We need a round plate, 225 mm across, that holds diamond shoes under a floor grinder. Three go on each machine, so 450 a year.

It hangs from three rubber buffers with M8 threads, on a 150 mm circle on its upper side. Below, it takes six shoes evenly spaced, their inner ends 58 mm from the axis. A shoe's dovetail is 50 mm long and 4 mm deep, with flanks at 60 degrees. At its widest it measures 48 mm at the inner end and 39 mm at the outer end. A separate disc of 115.4 mm, held by one central M6 screw, lies up to 4 mm deep in the plate and stops the shoes sliding back in.

The plate turns at up to 1,110 rpm in wet grit, carries 930 N and passes 32 Nm. Each shoe weighs about 0.17 kg. The crew swaps shoes on site with a key.

Shoes must come out quickly but never fly off. The slots therefore narrow outward: the pull on a shoe, 0.17 × 116² × 0.083 = 190 N, wedges it tighter. A shoe is put into the middle recess, 116 mm across and 4 mm deep, and slid outward. The disc then fills the recess.

The plate is 12 mm S355. Its round blank and holes are cheap to cut by laser and drill, but the undercut flanks need a dovetail cutter, so recess and slots are milled. Above the slots 8 mm remain, which also gives the central M6 screw its thread. Zinc plating protects it from the slurry.

The three M8 screws come from below and are countersunk, so that nothing stands out toward the floor. They lie midway between slots, with about 7 mm of metal between countersink and slot.

The model, in CadQuery:

```python
"""Tool plate."""

from math import radians, tan
import cadquery as cq

CLEAR = {3: 3.4, 4: 4.5, 5: 5.5, 6: 6.6, 8: 9, 10: 11, 12: 13.5, 16: 17}
PLATE_D, PLATE_Z0, PLATE_Z1 = 225, 12, 24
LOCK_D = 116
SLOT_DEPTH = 4
SLOT_HALF = 24
SLOT_TAPER = 5
DOVETAIL = 60
SHOES = 6
BUFFER_R = 75


def slot_half(x):
    """Half the width of a tool slot at its floor, this far from the spindle."""
    return SLOT_HALF - (x - LOCK_D / 2) * tan(radians(SLOT_TAPER))


def dovetail(x0, x1):
    def corners(n):
        return [
            (x0, n - slot_half(x0)),
            (x1, n - slot_half(x1)),
            (x1, slot_half(x1) - n),
            (x0, slot_half(x0) - n),
        ]

    return (
        cq.Workplane("XY", origin=(0, 0, PLATE_Z0))
        .polyline(corners(SLOT_DEPTH / tan(radians(DOVETAIL)))).close()
        .workplane(offset=SLOT_DEPTH)
        .polyline(corners(0)).close()
        .loft(ruled=True)
    )


plate = (
    cq.Workplane("XY", origin=(0, 0, PLATE_Z0))
    .circle(PLATE_D / 2)
    .circle(6 / 2)
    .extrude(PLATE_Z1 - PLATE_Z0)
)
plate = plate.cut(
    cq.Workplane("XY", origin=(0, 0, PLATE_Z0)).circle(LOCK_D / 2).extrude(SLOT_DEPTH)
)

slot = dovetail(48, PLATE_D / 2 + 2)
for k in range(SHOES):
    plate = plate.cut(slot.rotate((0, 0, 0), (0, 0, 1), 360 * k / SHOES))

# buffer screws, countersunk from below
underside = cq.Plane(origin=(0, 0, PLATE_Z0), xDir=(1, 0, 0), normal=(0, 0, -1))
result = (
    plate.copyWorkplane(cq.Workplane(underside))
    .polarArray(BUFFER_R, -30, 360, 3)
    .cskHole(CLEAR[8], 18, 90)
)
```
